In a robot that welds litter bags shut, this fixed piece backs a 500 mm long heated band while a moving jaw presses film and a 3 mm sponge, squeezed by 1 mm, against it. Measured from the middle of the seal line, two 10 mm lead screws pass through at 262 mm either side and pull with 150 N each, their motors held behind by M4 screws 13 mm above and below; two 12 mm guide rods, fixed at their far ends, enter 27 mm below the lead screws, and M5 screws hold piece and band to a sheet wall at 0 and 170 mm either side, also 27 mm down. The band's lead passes through 225 mm from the middle, side walls stand 282 mm either side, film hangs 44 mm off the wall, and 200 are needed a year for damp waste.

The seam is only as good as the bar is straight. Both lead screws pull at the ends, 524 mm apart, while the film pushes back along the whole length.

I use flat aluminium bar, 60 × 20 mm, sawn to 556 mm, which leaves 4 mm to each side wall. Under 300 N spread along it, and without counting on the thin wall, it bows 5 × 300 × 524³ / (384 × 69,000 × 40,000) = 0.2 mm. The moving jaw is aluminium of the same section, pulled at the same places, and bows as much the other way. Together they take 0.4 mm, two fifths of the sponge's squeeze, and leave 0.6 mm in the middle. A 12 mm bar would bow 0.94 mm, 1.14 mm with the jaw's share, and lose all the pressure in the middle.

Aluminium 6061 doesn't rust in damp waste, and the bar weighs 1.8 kg against over 5 in steel.

All the rest is drilled straight through in a jig: 11 mm for the lead screws, 4.5 for the motor screws, 5.5 for the wall screws and 8 for the band's lead. The guide rods get 12.2 mm holes, so they float and don't fight their fixed ends.

The part in OpenSCAD (millimetres):

```openscad
// Seal bar. The standing jaw, on the chamber's front wall. It carries the heater band and both motors, and the guide rods float in it.

$fn = 96;
eps = 0.01;

JAW_X = 262;
JAW_ROD_DROP = 27;
HEATER_LEAD = [225, 0];

BAR_SCREWS = [for (x = [-170, 0, 170]) [x, -JAW_ROD_DROP]];
JAW_T = 20;
JAW_MOTOR_HOLES = [[0, 13], [0, -13]];
JAW_SCREWS = [for (s = [1, -1]) [s * JAW_X, 0]];
JAW_RODS = [for (s = [1, -1]) [s * JAW_X, -JAW_ROD_DROP]];

// Holes through the jaw.
module holes(d, points) {
    for (p = points)
        translate([p[0], p[1], -JAW_T - eps])
            cylinder(d = d, h = JAW_T + 2 * eps);
}

difference() {
    translate([-JAW_X - 16, -40, -JAW_T])
        cube([2 * (JAW_X + 16), 60, JAW_T]);

    holes(12.2, JAW_RODS);
    holes(11, JAW_SCREWS);
    holes(8, [[-HEATER_LEAD[0], HEATER_LEAD[1]]]);
    holes(5.5, BAR_SCREWS);
    holes(4.5, [for (s = JAW_SCREWS, m = JAW_MOTOR_HOLES) [s[0], m[1]]]);
}
```
